This is the fixed half of a hand-operated robot tool changer; 1,000 a year. Datum: front face and axis, angles anticlockwise from the front. The wrist plate behind has screws at 60, 180 and 300 degrees on 20 mm radius (M5 from behind or countersunk M4 from the front) and 4 mm dowels at the centre and at 90 degrees on that radius. In front, a 25.94 mm journal enters 3.2 mm, held by four M3 x 10 screws from behind on 10 mm radius. Four 6 mm air tubes (spigots) with 1.5 mm O-rings enter 6 mm, measured from the front face, at ±6, ±6 mm, fed by M5 side ports at 6 bar. Pins of 7.45 mm enter 6.6 mm at 0, 117 and 243 degrees, radius 20 mm. A 2.5 x 8 mm stop dowel stands 2.3 mm proud at 79 degrees, radius 18.5 mm. At 20 degrees, 6.2 mm down, a 5 mm shoulder screw (M4 x 6) ends its shoulder at radius 20.5 mm and takes 3.6 Nm; 5.5 mm below it, a 2 mm guide dowel slides up to 7 mm in. Screw and dowel guide the latch, which is 8 mm wide at the rim. A bracket's M4 screw enters the rim at 97 degrees, 5.5 mm down, by up to 4.5 mm.

Holes come in from the front, the rear and the rim, and the pins need accurate bores, so I mill a turned 7075-T6 blank and hard anodise it. At 50 mm diameter, the 7.5 mm pin bores keep at least 0.9 mm of wall to the rim. The 15 mm height holds the journal seat, the air wells and the relief in the rear, with 1.4 mm of metal left between wells and relief.

Each air tube gets a gland of 8.4 x 2 mm, which squeezes its ring by 20%, and a 6.1 mm well below. A 3 mm drilling joins the well to its port. The M3 heads sink 6.3 mm into the rear, so 4.5 mm of thread reaches the journal piece.

The shoulder screw's bore is 5 mm wide and 4.5 mm deep. If its wall alone took the 3.6 Nm, the peak pressure on the 4.2 mm past its chamfer would be 6 × 3,600 / (5 × 4.2²) = 245 MPa, which 7075-T6 carries. The stop dowel presses into 2.48 mm. A 30 mm relief in the rear leaves only the screw ring bearing on the wrist.

The part in CadQuery (millimetres):

```python
"""Robot body. The rear face lies at z = 0 and the front face, the brief's datum, at z = 15, looking up."""

import cadquery as cq
from math import cos, radians, sin, tan

OUTER_D = 50
OUTER_R = OUTER_D / 2
EDGE = 0.3
BOLT_R = 20
PIN_ANGLES = (0, 117, 243)  # uneven, so that the halves mate one way only
MOUNT_ANGLES = (60, 180, 300)
MOUNT_BORE_D = 8  # ends in a 90 degree seat for a countersunk head of 7.5, DIN 965 M4
CENTRE_D = 4  # for a 4 mm centring dowel, ISO 2338
CLOCK_DEPTH = 4  # a second such dowel on the bolt circle, opposite the wide flat, clocks each rear face
AIR_PITCH = 12
PORT_ANGLES = (40, 140, 220, 320)
PORT_FLAT_R = 24.4
SIDE_FLAT_R, TOOL_FLAT_ANGLE = 22.5, 90  # the wide flats lie in one plane when the halves are coupled
BODY_FLAT_ANGLE = 360 - TOOL_FLAT_ANGLE
PORT_THREAD_DEPTH = 6  # M5 x 0.8 pneumatic ports; beside the latch there is room for a fitting 9 across
PORT_DRILL_DEPTH = 7.5
SINK = 0.2
M3, M4, M5, M7 = 3, 4, 5, 7
TAP_DRILL = {M3: 2.5, M4: 3.3, M5: 4.2, M7: 6.25}
CLEARANCE = {M3: 3.4, M4: 4.5}
HEAD_BORE = {M3: 6, M4: 7.5}
REAM_STOCK, REAM_RUN_OUT = 0.2, 0.7
BODY_H = 15
BODY_PORT_Z = 7.8
BODY_PASSAGE = (3, 15.4, 3)  # diameter, length and dip: it opens into the well under the spigot's end
RELIEF_D, RELIEF_DEPTH = 30, 2.5  # the rear bears on its bolt ring only
BODY_MOUNT_DEPTH = 1.5
PIN_BORE_D = 7.5
HUB_D, HUB_SEAT_DEPTH = 26, 3.2
HUB_Z = BODY_H - HUB_SEAT_DEPTH
GLAND_D, GLAND_DEPTH = 8.4, 2
WELL_D, WELL_Z = 6.1, 5
DISC_SCREW_R = 10
DISC_SCREW_Z = 6.3
CLIP_ANGLE = 97
CLIP_Z, CLIP_SINK_D = 9.5, 5
CLIP_THREAD_DEPTH, CLIP_DRILL_DEPTH = 4.5, 6
STOP_R = 18.5
STOP_ANGLE = 79
STOP_PIN_D = 2.5
STOP_PIN_PROUD = 2.3
STOP_PIN_L, STOP_HOLE_D = 8, STOP_PIN_D - 0.02
LATCH_ANGLE, LATCH_Z = 20, 8.8
GUIDE_PIN_Z = -5.5
GUIDE_HOLE_D, GUIDE_HOLE_DEPTH = 2.2, 8
SHOULDER_D = 5
SHOULDER_BORE_D, SHOULDER_DEPTH = SHOULDER_D, 4.5  # a slip fit in the body, whose wall backs the shoulder in a hard knock
SHOULDER_SEAT_R = OUTER_R - SHOULDER_DEPTH
LATCH_THREAD_DEPTH, LATCH_DRILL_DEPTH = 7.2, 8.3  # below the shoulder's seat


def polar(r, angle):
    return r * cos(radians(angle)), r * sin(radians(angle))


PINS = [polar(BOLT_R, a) for a in PIN_ANGLES]
MOUNTS = [polar(BOLT_R, a) for a in MOUNT_ANGLES]
QUADRANTS = ((1, 1), (-1, 1), (-1, -1), (1, -1))
AIR = [(i * AIR_PITCH / 2, j * AIR_PITCH / 2) for i, j in QUADRANTS]
DISC_SCREWS = [polar(DISC_SCREW_R, a) for a in range(0, 360, 90)]
STOP_AT = polar(STOP_R, STOP_ANGLE)


def above(points, z):
    """Places on a face that looks up."""
    return [cq.Location((x, y, z)) for x, y in points]


def below(points, z=0):
    """Places on a face that looks down."""
    return [cq.Location((x, y, z), (1, 0, 0), 180) for x, y in points]


def radial(angle, r, z):
    """A place on the rim that looks outward."""
    return cq.Location(cq.Plane((*polar(r, angle), z), (0, 0, 1), (*polar(1, angle), 0)))


def hole(d, depth, mouth=0.0, point=180, flank=45):
    """What a drill takes out below z = 0, with a lead-in at the mouth and the drill's point."""
    r = d / 2
    tip = r * tan(radians(90 - point / 2))
    lead_in = [(r, -mouth / tan(radians(flank))), (r + mouth, 0)] if mouth else [(r, 0)]
    return (
        cq.Workplane("XZ")
        .polyline([(0, 0), (0, -depth - tip), (r, -depth), *lead_in])
        .close()
        .revolve(360, (0, 0, 0), (0, 1, 0))
        .val()
    )


def holes(places, *cutters):
    return [cutter.moved(place) for place in places for cutter in cutters]


def dowel_holes(places, d, depth):
    """Blind reamed holes."""
    return holes(places, hole(d, depth, SINK), hole(round(d - REAM_STOCK, 1), depth + REAM_RUN_OUT, point=140))


def mounting_holes(z, depth, d, mouth=0.0):
    """Through holes under sunk seats for countersunk heads."""
    return holes(above(MOUNTS, z), hole(MOUNT_BORE_D, depth, mouth, point=90), hole(d, z))


def clock_at(side_angle):
    return polar(BOLT_R, side_angle + 180)


def flats(side_angle):
    """Angle and distance of each flat on a half's rim."""
    return [*((angle, PORT_FLAT_R) for angle in PORT_ANGLES), (side_angle, SIDE_FLAT_R)]


def blank(side_angle, height):
    """The round blank of a half, with a flat for the fitting at each port."""
    disc = cq.Workplane("XY").circle(OUTER_R).extrude(height)
    for angle, r in flats(side_angle):
        disc = disc.cut(
            cq.Workplane("XY")
            .box(OUTER_R, OUTER_D, height, centered=(False, True, False))
            .translate((r, 0, 0))
            .rotate((0, 0, 0), (0, 0, 1), angle)
        )
    return disc


def passage_start(angle, z, dip):
    """Where the passage drill enters a port. It crosses the port's axis at the middle of the thread, and so leaves that whole."""
    start = radial(angle, PORT_FLAT_R, z + PORT_THREAD_DEPTH / 2 * tan(radians(dip)))
    return start * cq.Location((0, 0, 0), (0, 1, 0), dip)


def air_ports(z, passage_d, length, dip):
    return [*holes([radial(a, PORT_FLAT_R, z) for a in PORT_ANGLES],
                   hole(M5, PORT_THREAD_DEPTH, SINK), hole(TAP_DRILL[M5], PORT_DRILL_DEPTH, point=118)),
            *holes([passage_start(a, z, dip) for a in PORT_ANGLES], hole(passage_d, length, point=118))]


def drill(part, cutters):
    """The part with all the cutters taken out of it."""
    return part.newObject([part.val().cut(*cutters)]).clean()


body = blank(BODY_FLAT_ANGLE, BODY_H).faces("<Z or >Z").edges().chamfer(EDGE)
# Seat of the centre disc, centring hole and pin bores
body = drill(body, holes(above([(0, 0)], BODY_H), hole(HUB_D, HUB_SEAT_DEPTH, EDGE), hole(CENTRE_D, BODY_H)))
body = drill(body, holes(above(PINS, BODY_H), hole(PIN_BORE_D, BODY_H, EDGE)))
# Mounting holes: M5 from the rear, or M4 passed from the front
body = drill(body, mounting_holes(BODY_H, BODY_MOUNT_DEPTH, M5, SINK))
# Air channels: a gland and a well under each spigot
body = drill(body, holes(above(AIR, HUB_Z), hole(GLAND_D, GLAND_DEPTH, SINK), hole(WELL_D, HUB_Z - WELL_Z, point=140)))
body = drill(body, air_ports(BODY_PORT_Z, *BODY_PASSAGE))
# Clocking hole, relief and disc screws in the rear
body = drill(body, dowel_holes(below([clock_at(BODY_FLAT_ANGLE)]), CENTRE_D, CLOCK_DEPTH))
body = drill(body, holes(below([(0, 0)]), hole(RELIEF_D, RELIEF_DEPTH)))
body = drill(body, holes(below(DISC_SCREWS), hole(HEAD_BORE[M3], DISC_SCREW_Z), hole(CLEARANCE[M3], HUB_Z)))
# Stop pin
body = drill(body, dowel_holes(above([STOP_AT], BODY_H), STOP_HOLE_D, STOP_PIN_L - STOP_PIN_PROUD))
# Bore and thread of the shoulder screw, and the guide pin's hole
body = drill(body, holes([radial(LATCH_ANGLE, OUTER_R, LATCH_Z)], hole(SHOULDER_BORE_D, SHOULDER_DEPTH, EDGE)))
body = drill(body, holes([radial(LATCH_ANGLE, SHOULDER_SEAT_R, LATCH_Z)], hole(M4, LATCH_THREAD_DEPTH),
                         hole(TAP_DRILL[M4], LATCH_DRILL_DEPTH, point=140)))
body = drill(body, holes([radial(LATCH_ANGLE, OUTER_R, LATCH_Z + GUIDE_PIN_Z)],
                         hole(GUIDE_HOLE_D, GUIDE_HOLE_DEPTH, EDGE, point=140)))
# Bracket hole
body = drill(body, holes([radial(CLIP_ANGLE, OUTER_R, CLIP_Z)], hole(M4, CLIP_THREAD_DEPTH, (CLIP_SINK_D - M4) / 2),
                         hole(TAP_DRILL[M4], CLIP_DRILL_DEPTH, point=118)))

result = body
```
